- Joins a cylinder's rod to the bracket of a tilting brush head. 60 a year.
- Datum: middle of the joint, along the pin.
- Cylinder eye: 25 wide, bronze bush for a 20 mm pin, in the middle.
- Bracket: two plates with outer faces at ±60. Welded sleeves with 20 mm reamed bores fill the space inward to 0.5 mm from the eye.
- Load: 20 kN pushing, 12 kN pulling, while the eye swings about 70°.
- The pin must turn with the bracket, not in it. An M8 cap screw, head 13 across, stands on one outer face, 23 from the pin's axis.
- It has to come out in the field with hand tools.
- Dust and rain; grease comes through the eye.

The sleeves hold the pin right beside the eye, so its bending stays small. Shear is 10 kN on each side over 313 mm², or 32 MPa. Bending between the sleeves' edges adds about 87 MPa. The joint swings in dust under 40 MPa of bush pressure, so wear matters more than strength. That asks for 42CrMo4, turned, hardened and ground to 19.95 mm.

A flat head 48 mm across and 5 thick rests on one plate. A grinding wheel can't reach into a sharp corner between shank and head; the small radius left there would ride on the edge of the bore, which clears the shank by only 0.025 mm, and hold the head off the plate. So a relief groove, 2 mm wide and 0.3 mm deep, runs round the shank right under the head. A notch 13.5 wide in its rim takes the head of the M8 screw, which stops the pin from turning. A separate retaining plate would do the same with one more part.

At the far end a 19 mm groove takes a standard circlip, with 0.8 mm to spare beyond the plate. To remove the pin, a fitter first props the brush head, which would otherwise swing down on its hinge as the pin leaves the eye. Then he takes off the circlip and drives the pin out head first. The tip has a 1.5 mm chamfer to find the sleeves.

The model, in CadQuery:

```python
"""Tilt rod pin."""

import cadquery as cq

PLATE = 10
CIRCLIP = {20: (19, 1.2, 4), 25: (23.9, 1.2, 4.4), 30: (28.6, 1.5, 5)}  # DIN 471: groove, thickness, lug
PIN_PLAY = 0.05
FORK_GAP = 100
TILT_RAM = dict(bore=40, rod=25, wall=5, stroke=140, closed=498, gland=440, pin=20, eye=25, valve=150, side=1, base=(1085, 2140), tip=(1680, 2165))
PIN_HEAD, PIN_LOCK, LOCK_NOTCH, CIRCLIP_PLAY = 5, 13, 13.5, 0.8
RELIEF_W, RELIEF_DEPTH = 2, 0.3  # groove under the head, where the grinding wheel runs out


def lock_reach(ram):
    return ram["pin"] / 2 + PIN_LOCK


FORK_HALF = FORK_GAP / 2 + PLATE
ram = TILT_RAM
half = FORK_HALF

r, (groove, t, _) = (ram["pin"] - PIN_PLAY) / 2, CIRCLIP[ram["pin"]]
near, far, lock = -half - CIRCLIP_PLAY, -half - CIRCLIP_PLAY - t - 0.1, lock_reach(ram)
pin = (
    cq.Workplane("XZ")
    .polyline([
        (0, far - 4), (r, far - 4), (r, far), (groove / 2, far), (groove / 2, near), (r, near),
        (r, half - RELIEF_W), (r - RELIEF_DEPTH, half - RELIEF_W), (r - RELIEF_DEPTH, half), (lock + 1, half),
        (lock + 1, half + PIN_HEAD), (0, half + PIN_HEAD),
    ])
    .close()
    .revolve(360, (0, 0, 0), (0, 1, 0))
    .faces("<Z").edges().chamfer(1.5)
    .faces(">Z").edges().chamfer(1)
)
notch = (
    cq.Workplane("XY", origin=(0, 0, half))
    .center(0, -lock - LOCK_NOTCH / 2)
    .slot2D(2 * LOCK_NOTCH, LOCK_NOTCH, 90)
    .extrude(PIN_HEAD)
)

result = pin.cut(notch)
```
